A plotter's ballpoint refill needs a seat that fixes the height of its point. The seat screws onto a holder with a male M8 × 0.75 thread that projects 8 mm below a flat shoulder, the datum. The refill is 4 mm in diameter, with a point 2.2 mm in diameter and 10 mm long; the point must end 26 mm below the shoulder. The refill goes in from above, and an M3 set screw in the holder, 40 mm above the shoulder, clamps it. The assembled pen is lifted out upward through a 12 mm eye. The operator should see the point on the board. Writing takes 2 N, but the lift can strike the board with 30 N. Plan for 200 a year.

The refill's own step, 10 mm above its point, is the natural stop, so the nose has an inner seat 16 mm below the holder's shoulder. A 4.1 mm bore leads down to it and a 2.3 mm hole guides the point. The seat stops the refill only on its way down. The board pushes it up, off the seat, so the holder's set screw must hold the 30 N. With a friction of 0.15 at the screw's tip and at the bore opposite, it has to press with 30 / (2 × 0.15) = 100 N. That takes about 0.2 × 3 × 100 = 60 N mm on its key, which is light for an M3.

It is turned from aluminium, 19 mm long and 11.7 mm in diameter, so that the whole pen can leave through the eye without being taken apart. At the holder's own 11.95 mm it could catch there: the thread's play lets the nose sit up to 0.13 mm off the holder's axis, and the eye would have room for only 0.05 mm. At 11.7 mm it has room for 0.17 mm. The lower 12 mm tapers to 5 mm and the point stands out 7 mm, which leaves the line in view. The wall outside the seat is still 1.3 mm there.

The M8 × 0.75 thread runs 9.5 mm deep, 1.5 mm more than the holder's projection, so the nose stops on the shoulder and not on the thread's end.

CAD program (FreeCAD, mm):

```python
"""Pen nose. Screwed up against the holder's shoulder; it seats the refill at its height.

z points up; the holder's shoulder lies on z = 32 and the refill's point on z = 6.
"""

import FreeCAD as App
import Part
from FreeCAD import Vector

TOOL_D = 12
LIFT = 6
HOLDER_D = TOOL_D - 0.05
NOSE_D = HOLDER_D - 0.25  # passes the eye even where the thread's play sets it off the holder's axis
PEN_Z = (24, 82)
NOSE_THREAD = (8, 0.75)
REFILL_D = 4
REFILL_TIP = (2.2, 10)
PEN_NOSE, PEN_CONE = (13, 32), (5, 12)  # the refill's shoulder seats in it
UP = Vector(0, 0, 1)
DOWN = Vector(0, 0, -1)


def drill(point, way, d, depth):
    return Part.makeCylinder(d / 2, depth, point, way)


PEN_THREAD_Z, REFILL_SEAT = PEN_Z[0] - 1.5, LIFT + REFILL_TIP[1]

low, top = PEN_NOSE
r = NOSE_D / 2
cone_top = low + PEN_CONE[1]

nose = Part.makeCone(PEN_CONE[0] / 2, r, PEN_CONE[1], Vector(0, 0, low))
nose = nose.fuse(Part.makeCylinder(r, top - cone_top, Vector(0, 0, cone_top))).removeSplitter()
for hole in (
    drill(Vector(0, 0, top), DOWN, NOSE_THREAD[0], top - PEN_THREAD_Z),
    drill(Vector(0, 0, top), DOWN, NOSE_THREAD[0] - NOSE_THREAD[1], top - PEN_THREAD_Z + 1.5),
    drill(Vector(0, 0, top), DOWN, REFILL_D + 0.1, top - REFILL_SEAT),
    drill(Vector(0, 0, low), UP, REFILL_TIP[0] + 0.1, top - low),
):
    nose = nose.cut(hole)

result = nose.removeSplitter()
Part.show(result)
```
